This ring is the outer wall of a direct-drive drone motor. It holds the magnets, joins them to the rotor's top and closes their magnetic circuit.

Heights are from the arm's centre line.
- Magnets: 28 on a spacer ring, 84.94 mm outside, from 32 to 52. Each is 7.6 mm wide and sends about 1 T into the ring. They are bonded, and go in from below.
- Rotor top: a spigot 84.94 mm across from 54 to 57, under a flange 88 mm across.
- The fixed rim below is 87 mm across and ends at 27; it must not be touched.
- Speed: up to 4,700 rpm, outdoors in spray.
- Room: 92 mm across.
- Six per aircraft, 360 a year.

The ring has to carry flux, which rules out aluminium. Mild steel does it, is cheap and turns well; paint keeps the spray off.

Half of each magnet's flux goes each way round the ring. The magnets are 20 mm long and the ring 29 mm, of which the lowest 3 mm are only 0.8 mm thick, so with a 1.5 mm wall the flux has room to spread to 3.8 × 20 × 1 / (1.5 × 26 + 0.8 × 3) = 1.8 T, under the 2 T or so at which mild steel saturates. A 1 mm wall, with 0.3 mm left at the foot, would be asked for 2.8 T. More wall would add weight at the largest radius.

The bore is 85 mm, which leaves 0.03 mm all round for the bond on both magnets and spigot, and centres them on one surface. The outside is 88 mm, flush with the flange. The ring runs from 28 to 57, so it clears the fixed rim by 1 mm. Its lowest 3 mm are opened to 86.4 mm, with a short taper that leads the magnets in.

The part in CadQuery (millimetres):

```python
"""Flux ring."""

import cadquery as cq

MOTOR_D = 88
STATOR_Z = 32

# half section (r, z)
FLUX_RING = [
    (MOTOR_D / 2, 28),
    (MOTOR_D / 2, 57),
    (85 / 2, 57),
    (85 / 2, STATOR_Z - 0.3),
    (86.4 / 2, STATOR_Z - 1),
    (86.4 / 2, 28),
]

result = cq.Workplane("XZ").polyline(FLUX_RING).close().revolve(360, (0, 0), (0, 1))
```
